This is the tilting body of a robot's wrist. The origin is the wrist centre; tilt is about y, and the tool looks along x. It swings 130° each way between cheeks 88 mm apart, whose round bosses (44 mm radius) leave 74. At y = 25 a reducer's output drives it: 40 mm across, six M4 threads on 26, a 3 mm dowel; the reducer's 56 mm body reaches to y = 28. At y = −35 a bearing trunnion fits, pilot 36 × 11 long with an O-ring, four M3 on 43. From the front comes the tool's reducer: flange 80 × 6 seated at x = 59, body 58 × 24 with an O-ring, eight M3 on 71. Two meshing bevel gears, 25.4 mm across, run in grease at the centre. Peak torque about y is 29 N m. 300 a year.

The body is round about x and light matters at the arm's end, so I turn it from 6061-T6 bar: a ball of 47 mm radius running into an 84 mm barrel, bored from the front for the tool's reducer. The barrel passes the cheeks with 2 mm each side. Milled flats at y = ±35 clear the bosses by the same.

On the left, a 58 mm pocket clears the reducer's body, and a 40 mm seat centres its output against an 8 mm wall. The six screws go in from the right, through the trunnion's opening, before the trunnion is fitted; at 29 N m each carries 29 / 0.013 / 6 = 370 N. The dowel enters a slot that points at the axis, so it clocks the joint without fighting the seat.

The gears' room is 35 mm wide from the side and 30 from the front. Ports at top and rear, tapped M10 × 1, let fresh grease push out the old. The body is tumbled and painted.

The model, in build123d:

```python
"""Wrist body."""

import math
from types import SimpleNamespace as Sizes
from typing import NamedTuple
from build123d import *

WAYS = {"+X": (1, 0, 0), "-X": (-1, 0, 0), "+Y": (0, 1, 0), "-Y": (0, -1, 0), "+Z": (0, 0, 1), "-Z": (0, 0, -1)}


def facing(way, x=0, y=0, z=0):
    """A place on a face that looks that way."""
    return Location(Plane((x, y, z), x_dir=(0, 1, 0) if "X" in way else (1, 0, 0), z_dir=WAYS[way]))


def polar(radius, angle):
    return radius * math.cos(math.radians(angle)), radius * math.sin(math.radians(angle))


def ring(face, circle, count, start=None):
    """Places on a bolt circle; they straddle the face's x axis unless a start angle is given."""
    start = 180 / count if start is None else start
    return [face * Pos(*polar(circle / 2, start + 360 * k / count)) for k in range(count)]


class Cut(NamedTuple):
    """A machined feature. kind: face, pocket, seat (H7, with a lead-in), drilled, blind, sunk (flat bottom), reamed, tapped or tapped through."""

    kind: str
    at: list  # its mouths, z out of the metal
    size: object  # diameter, or (length, width, corner radius)
    depth: float = 0
    above: float = 0  # metal that stands over the mouth and goes too
    cored: float = 0  # diameter that is open beforehand
    pitch: float = 0  # of a fine thread
    sealed: bool = False  # a seat that an O-ring slides into


def zero_mark(place, depth=5, above=0):
    """A shallow pocket in the barrel's side. With the tilt at zero it lines up with a notch in the left cheek's round end."""
    return Cut("pocket", [place], (6, 5, 2), depth, above)


def dowel_slot(place, d, depth):
    """For a dowel that only clocks a piece. It is as wide as the pin, and the place's x axis, along it, points at the pilot or pin that centres the piece."""
    return Cut("pocket", [place], (d + DOWEL_SLOT, d, d / 2), depth)


PITCH = {3: 0.5, 4: 0.7, 5: 0.8, 6: 1, 8: 1.25, 10: 1.5, 12: 1.75}
CLEAR = {3: 3.4, 4: 4.5, 5: 5.5, 6: 6.6, 8: 9, 10: 11}
LEAD_IN = 0.5
DOWEL_SLOT = 1  # a dowel's slot is this much longer than wide
SEAL_LEAD_L, SEAL_LEAD_ANGLE = 2, 20  # the cone that leads an O-ring into its bore
SEAL_LEAD_W = SEAL_LEAD_L * math.tan(math.radians(SEAL_LEAD_ANGLE))
PLUG_D, PLUG_L = 10, 8  # grease plug DIN 906 M10 x 1
J5 = Sizes(flange=70, thick=4, circle=63, n=8, m=3, pilot=56, depth=17, out=40, face=20, ocircle=26, on=6, om=4, thread=9.5, dowel=3, pins=[180], bore=13, ratio=80)  # flat unit: its output looks along -y here
J6 = Sizes(flange=80, thick=6, circle=71, n=8, m=3, pilot=58, depth=24, nose_d=62, nose=20.5, out=56, face=24, hub=48, step=10, ocircle=48, on=6, om=3, thread=10, dowel=4, pins=[0], bore=13, ratio=50, sunk=3.4)
NOSE_R = 50
BOSS_R = 44
J5_SEAT_Y = 45
BALL_R, WRIST_R, WRIST_X, WRIST_Y = 47, 42, 65, 35
J6_SEAT_X, J5_FACE_Y = WRIST_X - J6.thick, J5_SEAT_Y - J5.face
WRIST_WALL_Y, MITRE_ROOM = 17, 30
TRUNNION = Sizes(pilot=36, reach=11, journal=12, tight=0.008, lip=54, lip_t=2, circle=43, n=4, shoulder=16, groove=20, groove_w=1.1)  # journal k5
GREASE_PORTS = [facing("+Z", z=BALL_R), facing("-X", -BALL_R)]  # fresh grease goes in at one and drives the old out at the other
WRIST = Sizes(
    left=Cut("pocket", [facing("+Y", 0, WRIST_Y)], 2 * BOSS_R + 4, above=BALL_R - WRIST_Y + 0.5),
    unit_room=Cut("pocket", [facing("+Y", 0, WRIST_Y)], J5.pilot + 2, WRIST_Y - J5_FACE_Y - 2),
    output_seat=Cut("seat", [facing("+Y", 0, J5_FACE_Y + 2)], J5.out, 2),
    output_holes=Cut("drilled", ring(facing("+Y", 0, J5_FACE_Y), J5.ocircle, J5.on), CLEAR[J5.om], J5_FACE_Y - WRIST_WALL_Y + 1),
    dowel=dowel_slot(facing("+Y", -J5.ocircle / 2, J5_FACE_Y), J5.dowel, 4.5),
    right=Cut("pocket", [facing("-Y", 0, -WRIST_Y)], 2 * BOSS_R + 4, above=BALL_R - WRIST_Y + 0.5),
    trunnion_seat=Cut("seat", [facing("-Y", 0, -WRIST_Y)], TRUNNION.pilot, TRUNNION.reach + 1, sealed=True),
    gear_room=Cut("pocket", [facing("-Y", 0, -WRIST_Y)], TRUNNION.pilot - 1, WRIST_Y + WRIST_WALL_Y),
    trunnion_threads=Cut("tapped", ring(facing("-Y", 0, -WRIST_Y), TRUNNION.circle, TRUNNION.n), 3, 7),
    j6_threads=Cut("tapped", ring(facing("+X", J6_SEAT_X), J6.circle, J6.n), J6.m, 6.5),
    mark=zero_mark(facing("+Y", NOSE_R + 3, WRIST_R), 1.5),
    grease_threads=Cut("tapped", GREASE_PORTS, PLUG_D, PLUG_L + 3, pitch=1),
    grease_ways=Cut("drilled", GREASE_PORTS, 5, BALL_R - TRUNNION.pilot / 2 + 2),
)


def polygon(points, radius=0):
    area = sum(a[0] * b[1] - a[1] * b[0] for a, b in zip(points, [*points[1:], points[0]]))
    face = Face(Wire.make_polygon([(x, y, 0) for x, y in (points if area > 0 else points[::-1])]))
    return face.fillet_2d(radius, face.vertices()) if radius else face


def mirrored(half):
    """A whole outline from its upper half."""
    return [*half, *((x, -y) for x, y in half[::-1])]


def rounded(length, width, radius):
    if radius == width / 2:  # a slot
        return two_circles((radius - length / 2, 0, radius), (length / 2 - radius, 0, radius))
    return polygon(mirrored([(-length / 2, width / 2), (length / 2, width / 2)]), radius)


def lathe(points, on=Location()):
    """A half section of (radius, height) points, revolved about the z axis of a place."""
    return on * Solid.revolve(Face(Wire.make_polygon([(r, 0, z) for r, z in points])), 360, Axis.Z)


def thread_pitch(cut):
    return cut.pitch or PITCH[cut.size]


def drilled_depth(cut):
    """How deep the drill goes at full diameter."""
    return cut.depth + {"tapped": 3 * PITCH.get(cut.size, 0), "reamed": 1}.get(cut.kind, 0)


def cutter(cut):
    """What one feature takes away, about its own mouth."""
    if isinstance(cut.size, tuple):
        return Solid.extrude(Pos(0, 0, -cut.depth) * rounded(*cut.size), (0, 0, cut.depth + cut.above))
    r, top = cut.size / 2, cut.above + (0.5 if cut.depth else 0)
    wall = [(r, top), (r, -cut.depth)]
    if cut.kind == "seat":
        wide, long = (SEAL_LEAD_W, SEAL_LEAD_L) if cut.sealed else (LEAD_IN, LEAD_IN)
        wall[:1] = [(r + wide, top), (r + wide, 0), (r, -long)]
    if cut.kind in ("tapped", "reamed"):
        core = r - (thread_pitch(cut) / 2 if cut.kind == "tapped" else 0.1)
        wall += [(core, -cut.depth), (core, -drilled_depth(cut))]
    return lathe([(0, top), *wall, (0, wall[-1][1])])


def machine(*cuts):
    """Takes machined features out of the piece that is being built."""
    for cut in cuts:
        if cut.at:
            with Locations(*cut.at):
                add(cutter(cut), mode=Mode.SUBTRACT)


def features(table):
    return vars(table).values()


def two_circles(first, second):
    """The outline round two circles (x, y, radius)."""
    (x1, y1, r1), (x2, y2, r2) = first, second
    way, spread = math.degrees(math.atan2(y2 - y1, x2 - x1)), math.degrees(math.acos((r1 - r2) / math.hypot(x2 - x1, y2 - y1)))
    a, b, c = (Vector(x1, y1) + Vector(*polar(r1, way + t)) for t in (spread, 180, -spread))
    d, e, f = (Vector(x2, y2) + Vector(*polar(r2, way + t)) for t in (-spread, 0, spread))
    return Face(Wire([Edge.make_three_point_arc(a, b, c), Edge.make_line(c, d), Edge.make_three_point_arc(d, e, f), Edge.make_line(f, a)]))


BALL_END_X = math.sqrt(BALL_R**2 - WRIST_R**2)
WRIST_BORE = [(J6.flange / 2 + 0.1, WRIST_X), (J6.flange / 2 + 0.1, J6_SEAT_X), (J6.pilot / 2 + SEAL_LEAD_W, J6_SEAT_X), (J6.pilot / 2, J6_SEAT_X - SEAL_LEAD_L), (J6.pilot / 2, J6_SEAT_X - J6.depth - 1), (MITRE_ROOM / 2, J6_SEAT_X - J6.depth - 1), (MITRE_ROOM / 2, 0)]

with BuildPart() as wrist:
    with BuildSketch(Plane.XZ):
        with BuildLine():
            ThreePointArc((-BALL_R, 0), (0, BALL_R), (BALL_END_X, WRIST_R))
            Polyline((BALL_END_X, WRIST_R), (WRIST_X, WRIST_R), *((x, r) for r, x in WRIST_BORE), (0, 0), (-BALL_R, 0))
        make_face()
    revolve(axis=Axis.X)
    machine(*features(WRIST))

result = wrist.part
```
